The block is the running heart of a ball-guided slide: it carries the table and is pushed by a ball nut. Heights are from the base's underside, lengths from the block's rear.

- Raceways: faces at ±16.9. Two rows of 3.5 mm balls a side, centres at ±16.5, heights 9.5 and 14.5. End caps turn the balls back at ±10.5.
- Caps, both ends: M2.5 screws at ±3.5 and 2 mm pegs at ±7, height 12.
- Base: floor at 6, channel ±17.5, wall tops at 37.5.
- A fixed strip, ±17.5 wide, runs through at heights 42 to 43.
- Table: underside at 45.5; M4 screws at ±22.5, lengths 5 and 42; 4 mm pins at +22.5, length 14, and −22.5, length 33.
- Nut: 20 × 28, axis at 28, entering from the front at length 47; four M3 on a 26 circle, 30 degrees above and below level.
- Screw: 10 mm, running right through the block on the nut's axis. Past the rear end of the stroke the block's rear face strikes a polyurethane ring round the screw, 12 inside and 18 outside.
- Grease enters from below, 14 from the front.

Moment 16 N m, thrust 190 N, 5,000 km. 1,000 a year.

Rolling balls need hard tracks, but the threads should stay tough. 16MnCr5 gives both: the block is milled, case-hardened along the tracks with the threads plugged, then ground on tracks and posts.

The body is 47 mm long and 32.2 wide, 0.8 mm clear of each raceway. Its tracks are 3.64 mm across, set to bear at 45 degrees, and ease off by 0.02 mm over the last 4 mm so that balls take up load gradually. Straight 3.7 mm bores return them.

To pass the fixed strip, two wings 3 mm thick reach out over the base's walls, with 0.8 mm below and 0.7 mm between the block's top and the strip. Posts 8 mm wide rise from them to the table.

The nut's bore is 20.3 mm, so the nut can settle on the screw before its screws are tightened. One 2 mm port feeds the nut, and a branch leads grease to the front cap.

CAD program (CadQuery, mm):

```python
"""Guide block."""

import math
import cadquery as cq

AXIS_Y = 28
LEAD_IN = 0.3  # chamfer at the mouths of holes
BALL_D, BALL_X, BALL_Y, ROW_PITCH = 3.5, 16.5, 12, 5
TRACK_D, CONTACT_ANGLE, GUIDE_GAP = 1.04 * BALL_D, 45, 0.8  # the gap lies between block and raceway
CROWN, CROWN_L, TRACK_MOUTH = 0.02, 4, 0.25  # the block's tracks ease off at both ends by more than the 0.007 that a loaded ball gives
BALL_WAY_D = 3.7
TURN_R = 3
BLOCK_L = 47
BLOCK_W = 2 * BALL_X - GUIDE_GAP
BLOCK_BOTTOM = 6.5
BLOCK_TOP = 45.5
WING_YS, POST_XS, WING_R = (38.3, 41.3), (18.5, 26.5), 1  # two wings reach out under the cover strip and carry the table on posts
BLOCK_BORE, NUT_SEAT_D, NUT_SEAT_L, DRILL_POINT = 13, 20.3, 30, 140  # the nut floats until its screws are tight
GREASE_D = 2
GREASE_BACK = 14
RETURN_X = BALL_X - 2 * TURN_R
CAP_SCREW_X = 3.5
CAP_PEG_X = 7
CAP_PEG_D = 2
CAP_PEG_L = 1.5
NUT_PCD = 26
POST_X = sum(POST_XS) / 2
TABLE_SCREW_ZS, TABLE_PINS = (5, 42), ((POST_X, 14), (-POST_X, 33))  # from the block's rear
PITCH = {2.5: 0.45, 3: 0.5}
BOTH = (-1, 1)

ROW_YS = [level * ROW_PITCH / 2 for level in BOTH]
NUT_SCREWS = [(i * NUT_PCD / 2 * math.cos(math.radians(30)), j * NUT_PCD / 2 * math.sin(math.radians(30))) for i in BOTH for j in BOTH]
PIN_OBLONG = 0.8
SLOT_PLAY = 0.03


def mirrored(half):
    return half + [(-x, y) for x, y in reversed(half)]


def drill(part, points, d, depth=None):
    """Drills holes with a lead-in at their mouths."""
    return part.pushPoints(points).cskHole(d, d + 2 * LEAD_IN, 90, depth)


def tap(part, points, size, depth):
    """Blind threaded holes, drilled three pitches deeper than the thread."""
    pitch = PITCH[size]
    return drill(part, points, size, depth).pushPoints(points).hole(size - pitch, depth + 3 * pitch)


# section with its wings and posts
(under, over), (inner, outer) = WING_YS, POST_XS
half_section = [
    (BLOCK_W / 2, BLOCK_BOTTOM),
    (BLOCK_W / 2, under),
    (outer, under),
    (outer, BLOCK_TOP),
    (inner, BLOCK_TOP),
    (inner, over),
]
block = (
    cq.Workplane("XY")
    .polyline(mirrored(half_section))
    .close()
    .extrude(BLOCK_L)
    .edges("|Z")
    .edges(cq.selectors.BoxSelector((-inner - 0.5, under - 0.5, 0), (inner + 0.5, over + 0.5, BLOCK_L)))
    .fillet(WING_R)
)

# ball tracks
eased = [(TRACK_D / 2 + TRACK_MOUTH, 0), (TRACK_D / 2 + CROWN, TRACK_MOUTH), (TRACK_D / 2, CROWN_L)]
track_profile = eased + [(r, BLOCK_L - z) for r, z in reversed(eased)]
track = (
    cq.Workplane("XZ")
    .polyline([(0, 0), *track_profile, (0, BLOCK_L)])
    .close()
    .revolve(360, (0, 0), (0, 1))
)
off, angle = (TRACK_D - BALL_D) / 2, math.radians(CONTACT_ANGLE)
for side in BOTH:
    for level in BOTH:
        x = side * (BALL_X + off * math.cos(angle))
        y = BALL_Y + level * (ROW_PITCH / 2 + off * math.sin(angle))
        block = block.cut(track.translate((x, y, 0)))

front = cq.Workplane("back")
rear = cq.Workplane("XY", origin=(0, 0, BLOCK_L))
top = cq.Workplane("ZX", origin=(0, BLOCK_TOP, 0))
bottom = cq.Workplane("XZ", origin=(0, BLOCK_BOTTOM, 0))

# nut seat and bore
block = drill(block.copyWorkplane(rear), [(0, AXIS_Y)], NUT_SEAT_D, NUT_SEAT_L)
drill_point = cq.Solid.makeCone(
    NUT_SEAT_D / 2,
    0,
    NUT_SEAT_D / 2 / math.tan(math.radians(DRILL_POINT / 2)),
    cq.Vector(0, AXIS_Y, BLOCK_L - NUT_SEAT_L),
    cq.Vector(0, 0, -1),
)
block = block.cut(cq.Workplane(obj=drill_point)).pushPoints([(0, AXIS_Y)]).hole(BLOCK_BORE)

# ball returns, cap screws and cap pegs at both ends
for end in (front, rear):
    block = block.copyWorkplane(end)
    block = drill(block, [(i * RETURN_X, BALL_Y + y) for i in BOTH for y in ROW_YS], BALL_WAY_D, BLOCK_L / 2 + 0.5)
    block = tap(block, [(i * CAP_SCREW_X, BALL_Y) for i in BOTH], 2.5, 5.5)
    block = block.pushPoints([(i * CAP_PEG_X, BALL_Y) for i in BOTH]).hole(CAP_PEG_D + 0.05, CAP_PEG_L + 0.5)

# grease port and way
block = drill(
    block.copyWorkplane(bottom),
    [(0, BLOCK_L - GREASE_BACK)],
    GREASE_D,
    AXIS_Y - NUT_SEAT_D / 2 - BLOCK_BOTTOM + 0.5,
)
block = block.copyWorkplane(rear).pushPoints([(0, BALL_Y)]).hole(GREASE_D, GREASE_BACK)

# nut screws
block = tap(block, [(x, AXIS_Y + y) for x, y in NUT_SCREWS], 3, 6)

# table screws and pins
block = block.copyWorkplane(top)
block = drill(block, [(z, i * POST_X) for i in BOTH for z in TABLE_SCREW_ZS], 4)
block = drill(block, [(z, x) for x, z in TABLE_PINS], 4)

# the second pin hole is oblong, in line with the first
(x1, z1), (x2, z2) = TABLE_PINS
block = (
    block.pushPoints([(z2, x2)])
    .slot2D(PIN_OBLONG + 4 + SLOT_PLAY, 4 + SLOT_PLAY, math.degrees(math.atan2(x1 - x2, z1 - z2)))
    .cutBlind(-(BLOCK_TOP - WING_YS[0]))
)

result = block
```
